At the rear of a model aircraft's thin plastic boom, the top is cut away and the end is open. One part must close both, carry the tail surfaces and guide the steerable tail wheel. In mm, x aft, z up:

- Boom: top cut at z 133 from x 1003, open end at x 1101. Screws of 2.2 enter both sides at (x 1045, z 124) and (1091, 112), where the inner wall is 14.5 and 11.5 from the middle.
- Tail surfaces stand on it at z 135, held by M3 screws from below at x 1034 and 1080. They lift or press with 20 N.
- Tail wheel leg: 2.5 mm steel wire, turning on an axis through (1118, 141) whose top leans aft by 17.7°. It is bent at both ends, so it cannot be threaded endwise. A fixed washer, 6 across, can bear upward at z 94.5.
- Wheel load: 23 N upward at x 1150.
- 4,000 a year, used in wet grass.

The wheel load sets this part. It acts about 45 mm behind the leg's axis, so it tips the leg with roughly 1,040 N·mm. Over the 8.7 mm of leg between its upper and lower supports, that is about 120 N at each.

I mould the seat in nylon, which is tough and lets the steel leg turn without a bush. The leg enters a fork from behind, through a slot 2.7 mm wide at its top. Its top is pushed forward into the slot's round end. Its bottom is pushed aft, so a cross hole for a 2 mm keeper screw lies low in the fork. The foot is cut square to the leg for the washer. A 4 mm rib ties the fork to the rear lugs.

A 2 mm plate carries the tail. Lightening windows in it would save 2 g, but leave the boom's top open. Four lugs, 5.5 mm deep, take the side screws, and an end wall covers the boom's end.

That wall follows the boom's outline, belly and all. The boom's inner wall is 13.1 mm from the middle there, so a plain wall that reached 12 mm at its top and 11.1 at z 107 would leave a slit 1 to 2 mm wide down each side, and let water in. Mine reaches 13.8 mm under the boom's shoulder and 13.5 at z 107, and laps the boom's edge by at least 0.4 mm. The joint behind that lap is 0.1 mm open at the top and 0.45 at the keel.

The boom's back is rounded, so at the cut its outline is closer in than its flanks: 17 mm from the middle at the front and 13.2 at the end. The plate's edges rest on the boom's walls, at 17 and 12.9 mm. Kept 2 mm inside the flanks all along, they would miss the inner walls by 0.3 mm at the rear. The plate still fits the tailplane's recess, which reaches 17.5 mm from the middle. Ahead of the cut the boom's back rises to z 139, so a lip 3.5 mm high on the plate's front edge closes that step, under the tailplane's nose.

CAD program (FreeCAD, mm):

```python
"""Tail seat. Closes the boom's top and end and carries the tail. Its fork, which a rib ties to the rear lugs, takes the tail wheel's load and lever off the rudder."""

import math
import FreeCAD as App
import Part
from FreeCAD import Vector

WALL = 0.9
FRAMES = [
    (0, 148, 4, 149, 5, 150, 4.5, 151, 152.5),
    (7, 145.5, 9.5, 147.5, 12, 150, 10, 153, 160),
    (20, 139, 17, 143, 20.5, 150, 17, 160, 171),
    (40, 126, 25, 131, 29, 150, 24, 171, 184),
    (70, 106, 32, 115, 37.5, 149, 32.5, 180, 200),
    (115, 100, 42, 114, 45, 148, 41, 187, 219),
    (160, 96, 46, 113, 48.5, 148, 44.5, 193, 236),
    (200, 94, 46.5, 113, 49.5, 149, 45.5, 197, 248),
    (250, 92, 44.5, 112, 49, 152, 44.5, 203, 259),
    (290, 91, 41.5, 111, 46.5, 159, 41.5, 213, 263.5),
    (350, 91, 37, 110, 42, 178, 37, 227, 266),
    (420, 91.5, 31.5, 109, 35, 200, 31, 239, 269.5),
    (480, 92, 28, 108, 28.5, 212, 25.5, 254, 277),
    (545, 93, 26, 107, 24.5, 220, 21, 267, 287),
    (620, 94, 25, 106, 25, 200, 21, 240, 262),
    (750, 95, 23.5, 106, 23.5, 165, 20, 185, 205),
    (940, 96, 19, 106, 19, 150, 17, 165, 180),
    (1020, 96, 19, 106, 19, 150, 17, 165, 180),
    (1065, 97, 16.5, 106, 16.5, 150, 15, 165, 180),
    (1115, 100, 13, 107, 13, 150, 12, 165, 180),
]
BOOM_END, TAIL_CUT_X, TAIL_CUT_Z = 1101, 1003, 133
TAIL_SCREWS = [(1045, 124, 15.4), (1091, 112, 12.4)]
PILOT = 1.7
SEAT_PLAY = 0.1
TAIL_Z = 141
RUDDER_X, RUDDER_RAKE = 1118, 17.7  # the hinge line, where it passes the tailplane
SEAT_T, SEAT_LUG, SEAT_FOOT_Z, SEAT_RIB, FORK_RIB = 2, (8, 5.5), 99.5, 1.8, 4
SEAT_LIP = [(15, 135), (13, 136.5), (9, 137.8), (0, 138.5)]  # closes the step in the boom's back, ahead of the plate: y, z
LEG_FORK, LEG_FORK_Z, LEG_PLAY, KEEPER_Z, KEEPER_D = (6.5, 7.5, 11.5), 94.5, 0.2, 96.6, 2  # a screw across the fork keeps the tail wheel's leg in it
FIN_POSTS = (1034, 1080)
LEG_D = 2.5


def cos(degrees):
    return math.cos(math.radians(degrees))


def tan(degrees):
    return math.tan(math.radians(degrees))


def steps(start, end, count):
    return [start + (end - start) * k / (count - 1) for k in range(count)]


def eased(rows, at):
    """The row at that station, on curves that pass through the given rows and never overshoot them."""
    k = max(0, min(sum(r[0] <= at for r in rows), len(rows) - 1) - 1)
    rates = [[(v - u) / (b[0] - a[0]) for u, v in zip(a, b)] for a, b in zip(rows, rows[1:])]
    slopes = [[2 * p * q / (p + q) if p * q > 0 else 0 for p, q in zip(rates[max(i - 1, 0)], rates[min(i, len(rates) - 1)])] for i in (k, k + 1)]
    h = rows[k + 1][0] - rows[k][0]
    t = (at - rows[k][0]) / h
    return [(1 + 2 * t) * (1 - t) ** 2 * a + t * (1 - t) ** 2 * h * p + t * t * (3 - 2 * t) * b + t * t * (t - 1) * h * q for a, b, p, q in zip(rows[k], rows[k + 1], *slopes)]


def between(a, b, at):
    """The row at that station on the straight line through two rows."""
    return [u + (v - u) * (at - a[0]) / (b[0] - a[0]) for u, v in zip(a, b)]


def outline(points):
    """A closed wire with straight sides."""
    corners = [Vector(*p) for p in points]
    return Part.makePolygon(corners + corners[:1])


def wedge(x0, x1, y0, y1, z0, z1, draft=1.0):
    """A block that narrows from z0 to z1."""
    d = abs(z1 - z0) * tan(draft)
    (x0, x1), (y0, y1) = sorted((x0, x1)), sorted((y0, y1))
    return Part.makeLoft([outline([(x0 + e, y0 + e, z), (x1 - e, y0 + e, z), (x1 - e, y1 - e, z), (x0 + e, y1 - e, z)]) for z, e in ((z0, 0), (z1, d))], True, True)


def peg(start, end, d):
    """A round bar, d across."""
    way = Vector(*end) - Vector(*start)
    return Part.makeCylinder(d / 2, way.Length, Vector(*start), way)


def across(profile, y0, y1):
    """A side profile (x, z), drawn out from y0 to y1."""
    return Part.Face(outline([(x, y0, z) for x, z in profile])).extrude(Vector(0, y1 - y0, 0))


def lengthwise(side, x0, x1):
    """The right half of an outline (y, z) and its mirror image, drawn out from x0 to x1."""
    ring = [*side, *[(-y, z) for y, z in side[::-1] if y]]
    return Part.Face(outline([(x0, y, z) for y, z in ring])).extrude(Vector(x1 - x0, 0, 0))


def both(*shapes):
    """The shapes on the right side, and their mirror images on the left."""
    return [s for shape in shapes for s in (shape, shape.mirror(Vector(0, 0, 0), Vector(0, 1, 0)))]


def bezier(a, b, c, d, count):
    return [tuple((1 - t) ** 3 * p + 3 * t * (1 - t) ** 2 * q + 3 * t * t * (1 - t) * r + t ** 3 * s for p, q, r, s in zip(a, b, c, d)) for t in steps(0, 1, count)]


def frame(x):
    """Points round the fuselage's right half at x: belly, flank, side and crown."""
    _, keel, bilge_y, bilge_z, chine_y, chine_z, y, z, crown = eased(FRAMES, x)
    corner = y + (y - chine_y) / (z - chine_z) * (crown - z) * 0.8
    belly = bezier((0, keel), (0.45 * bilge_y, keel), (0.85 * bilge_y, keel + 0.25 * (bilge_z - keel)), (bilge_y, bilge_z), 6)
    top = bezier((y, z), (y + 0.69 * (corner - y), z + 0.55 * (crown - z)), (0.58 * corner, crown), (0, crown), 7)
    return [Vector(x, a, b) for a, b in [*belly, (chine_y, chine_z), *top]]


def flank_y(x, z):
    """Half the fuselage's width at that place."""
    half = frame(x)
    return next(between((p.z, p.y), (q.z, q.y), z)[1] for p, q in zip(half, half[1:]) if p.z <= z <= q.z)


def rudder_x(z):
    return RUDDER_X + (z - TAIL_Z) * tan(RUDDER_RAKE)


def seat_pilots():
    return both(*(peg((x, y - WALL - SEAT_PLAY + 0.5, z), (x, y - WALL - SEAT_PLAY - SEAT_LUG[1] - 0.5, z), PILOT) for x, z, y in TAIL_SCREWS))


KEEPER_X = round(RUDDER_X + (KEEPER_Z - TAIL_Z) * tan(RUDDER_RAKE) + (LEG_D + KEEPER_D + LEG_PLAY) / 2 / cos(RUDDER_RAKE), 2)
FORK_FOOT = App.Placement(Vector(rudder_x(LEG_FORK_Z), 0, LEG_FORK_Z), App.Rotation(Vector(0, 1, 0), 180 + RUDDER_RAKE))  # square to the leg


def leg_slot():
    """Open aft; its round end leans with the rudder's hinge line."""
    low, high = LEG_FORK_Z - 4, LEG_FORK_Z + LEG_FORK[2]
    wires = []
    for z, wide in ((low, 0.26), (high, 0)):
        r = (LEG_D + LEG_PLAY + wide) / 2
        x0 = rudder_x(z) - (LEG_D + LEG_PLAY) / 2 / cos(RUDDER_RAKE)
        x1 = x0 + 14
        wires.append(Part.Wire([
            Part.LineSegment(Vector(x0 + r, -r, z), Vector(x1 - r, -r, z)).toShape(),
            Part.Arc(Vector(x1 - r, -r, z), Vector(x1, 0, z), Vector(x1 - r, r, z)).toShape(),
            Part.LineSegment(Vector(x1 - r, r, z), Vector(x0 + r, r, z)).toShape(),
            Part.Arc(Vector(x0 + r, r, z), Vector(x0, 0, z), Vector(x0 + r, -r, z)).toShape(),
        ]))
    return Part.makeLoft(wires, True, True)


def keeper_hole(y0, y1):
    return peg((KEEPER_X, y0, KEEPER_Z), (KEEPER_X, y1, KEEPER_Z), KEEPER_D + 0.2)


# The boom's back is rounded, so at the cut its walls lie closer in than its flanks
edge = [(x, flank_y(x, 120) - inward) for x, inward in ((TAIL_CUT_X + 0.3, 2), (1025, 2), (1065, 1.7), (BOOM_END + SEAT_PLAY, 1.1))]
front = edge[0][0]
back, half = edge[-1]
fork_l, fork_w, fork_h = LEG_FORK
lean = (TAIL_CUT_Z - SEAT_FOOT_Z) * tan(0.6)
# The end wall's edge, just inside the boom's outline; its flanks have draft
rim = [*((0.968 * p.y, p.z) for p in frame(BOOM_END)[:6]), (flank_y(BOOM_END, 120) - 0.2, 131), (half, TAIL_CUT_Z)]

plate = [*[(x, -y) for x, y in edge], (back + SEAT_T, -half), (back + SEAT_T, half), *edge[::-1]]
seat = Part.Face(outline([(x, y, TAIL_CUT_Z) for x, y in plate])).extrude(Vector(0, 0, SEAT_T))
seat = seat.cut([Part.makeCylinder(3.3 / 2, SEAT_T, Vector(x, 0, TAIL_CUT_Z)) for x in FIN_POSTS])
lip = lengthwise(SEAT_LIP, front - 1, front + 9).common(wedge(front, front + 1.5, -16, 16, TAIL_CUT_Z + SEAT_T, 139, 0.6))
seat = seat.fuse(lip).removeSplitter()
for x, z, y in TAIL_SCREWS:
    outer = y - WALL - SEAT_PLAY + (TAIL_CUT_Z - z) * tan(0.6)
    lugs = both(wedge(x - SEAT_LUG[0] / 2, x + SEAT_LUG[0] / 2, outer - SEAT_LUG[1], outer, TAIL_CUT_Z, z - 4, 0.6))
    seat = seat.fuse(lugs).removeSplitter()
end_wall = across([(back, TAIL_CUT_Z), (back + SEAT_T, TAIL_CUT_Z), (back + SEAT_T + lean, SEAT_FOOT_Z), (back + lean, SEAT_FOOT_Z)], -15, 15)
seat = seat.fuse(end_wall.common(lengthwise(rim, back - 5, back + 9))).removeSplitter()
fork = [wedge(back + lean, back + SEAT_T + fork_l, -fork_w / 2, fork_w / 2, SEAT_FOOT_Z, z, 0.55) for z in (LEG_FORK_Z - 4, LEG_FORK_Z + fork_h)]
seat = seat.fuse(fork).removeSplitter()
x, z, y = TAIL_SCREWS[1]
ribs = [
    wedge(x + 1.5, x + 1.5 + SEAT_RIB, 4 - y, y - 4, TAIL_CUT_Z, z - 3, 0.6),
    wedge(x + 2, back + 1, -FORK_RIB / 2, FORK_RIB / 2, TAIL_CUT_Z, SEAT_FOOT_Z + 1.2, 0.6),
]
seat = seat.fuse(ribs).removeSplitter()
below_fork = Part.makeBox(30, 18, 9, Vector(-15, -9, 0)).transformed(FORK_FOOT.toMatrix())
seat = seat.cut([below_fork, leg_slot(), keeper_hole(-fork_w, fork_w), *seat_pilots()]).removeSplitter()

result = seat
Part.show(result)
```
